- Ends the downward stroke of a robot's vertical tool shaft. It rides at the shaft's upper end and lands on a rubber buffer.
- Datum: the shaft's upper end, z = 12.
- Shaft: Ø20, hardened, grooved for balls. A groove 3 below its end holds a round wire snap ring, 2 thick, on an 18 mm root. The ring is sprung on over the Ø20 after the collar.
- Buffer: Ø43 outside, Ø22 inside.
- At the bottom of the stroke the collar passes into a hood through a hole of Ø41.
- Worst load: 8.6 kg falling 200 mm, which is 17 J, stopped within about 5 mm.
- It must come off for service. The shaft runs bare in laboratory air and is wiped down.
- One a robot, 1,500 a year.

17 J over 5 mm is 3.4 kN on average. The pull of an M4 clamp screw, 4 kN, runs all round the shaft and gives at best 0.12 × 2π × 4 = 3.0 kN of grip. The average alone exceeds that, and the peak on rubber is about twice the average, so a plain clamp collar would slide. The snap ring must take the blow, and the clamp only keeps the collar in place.

The collar is 38 mm across and 12 high, which leaves 1.5 mm all round in the hood's hole. Its top has a recess of 24.4 mm, wide enough for the ring to spring over the shaft, which makes it 24. The recess ends in a 45° cone. When the buffer pushes the collar up, the cone wedges the wire into its groove instead of letting it climb out.

Below the recess about 7 mm of bore grip the shaft. A 1.5 mm slit and one M4 screw, with its head in a notch, close it. It is turned in 303 stainless, which cuts well and stands wiping, and passivated.

The part in FreeCAD (millimetres):

```python
"""Stop collar. Its underside lies on z = 0 and its top, at z = 12, is flush with the shaft's upper end."""

import math

import FreeCAD as App
import Part
from FreeCAD import Vector

CLEAR = {3: 3.4, 4: 4.5, 5: 5.5, 6: 6.6, 8: 9.0}  # ISO 273 medium
SLIP = 0.02  # axial play between the seated snap ring and the cone
LEAD_IN = 0.5
SHAFT_D = 20
COLLAR_D, COLLAR_T = 38, 12
COLLAR_SLIT, COLLAR_SCREW_AT, COLLAR_SEAT, COLLAR_NOTCH_W = 1.5, (14, COLLAR_T / 2), 4, 7.5
SNAP_RING = dict(wire=2, groove=18, groove_r=1.1, from_end=3, gap=4, play=0.4)  # DIN 7993 A 20; a cone in the upper collar wedges it into its groove
X = Vector(1, 0, 0)


def block(x, y, z):
    """A box between the given limits."""
    return Part.makeBox(x[1] - x[0], y[1] - y[0], z[1] - z[0], Vector(x[0], y[0], z[0]))


def tongue(x, at, width, length):
    """A profile across the x axis with a round end at the point, running out along y."""
    y, z = at
    r = width / 2
    low_start, low_end = Vector(x, y, z - r), Vector(x, y + length, z - r)
    high_start, high_end = Vector(x, y, z + r), Vector(x, y + length, z + r)
    return Part.Face(Part.Wire([
        Part.Arc(high_start, Vector(x, y - r, z), low_start).toShape(),
        Part.LineSegment(low_start, low_end).toShape(),
        Part.LineSegment(low_end, high_end).toShape(),
        Part.LineSegment(high_end, high_start).toShape(),
    ]))


def split_collar(profile):
    points = [Vector(0, r, z) for r, z in profile]
    collar = Part.Face(Part.makePolygon(points + points[:1])).revolve(Vector(0, 0, 0), Vector(0, 0, 1), 360)
    y, z = COLLAR_SCREW_AT
    collar = collar.cut(Part.makeCylinder(4 / 2, COLLAR_D / 2, Vector(-COLLAR_D / 2, y, z), X))
    collar = collar.cut(Part.makeCylinder(CLEAR[4] / 2, COLLAR_SEAT, Vector(0, y, z), X))
    collar = collar.cut(tongue(COLLAR_SEAT, COLLAR_SCREW_AT, COLLAR_NOTCH_W, COLLAR_D).extrude(X * COLLAR_D))
    return collar.cut(block((-COLLAR_SLIT / 2, COLLAR_SLIT / 2), (0, COLLAR_D), (-1, COLLAR_T + 1)))


COLLAR_RECESS = (SHAFT_D + 2 * SNAP_RING["wire"] + SNAP_RING["play"], SNAP_RING["from_end"] + SNAP_RING["wire"] / math.sqrt(2) + SLIP)

diameter, depth = COLLAR_RECESS
low, slope = COLLAR_T - depth, (diameter - SHAFT_D) / 2
collar = split_collar([
    (SHAFT_D / 2 + LEAD_IN, 0),
    (COLLAR_D / 2 - LEAD_IN, 0),
    (COLLAR_D / 2, LEAD_IN),
    (COLLAR_D / 2, COLLAR_T - LEAD_IN),
    (COLLAR_D / 2 - LEAD_IN, COLLAR_T),
    (diameter / 2 + LEAD_IN, COLLAR_T),
    (diameter / 2, COLLAR_T - LEAD_IN),
    (diameter / 2, low + slope),
    (SHAFT_D / 2, low),
    (SHAFT_D / 2, LEAD_IN),
])

result = collar.removeSplitter()
Part.show(result)
```
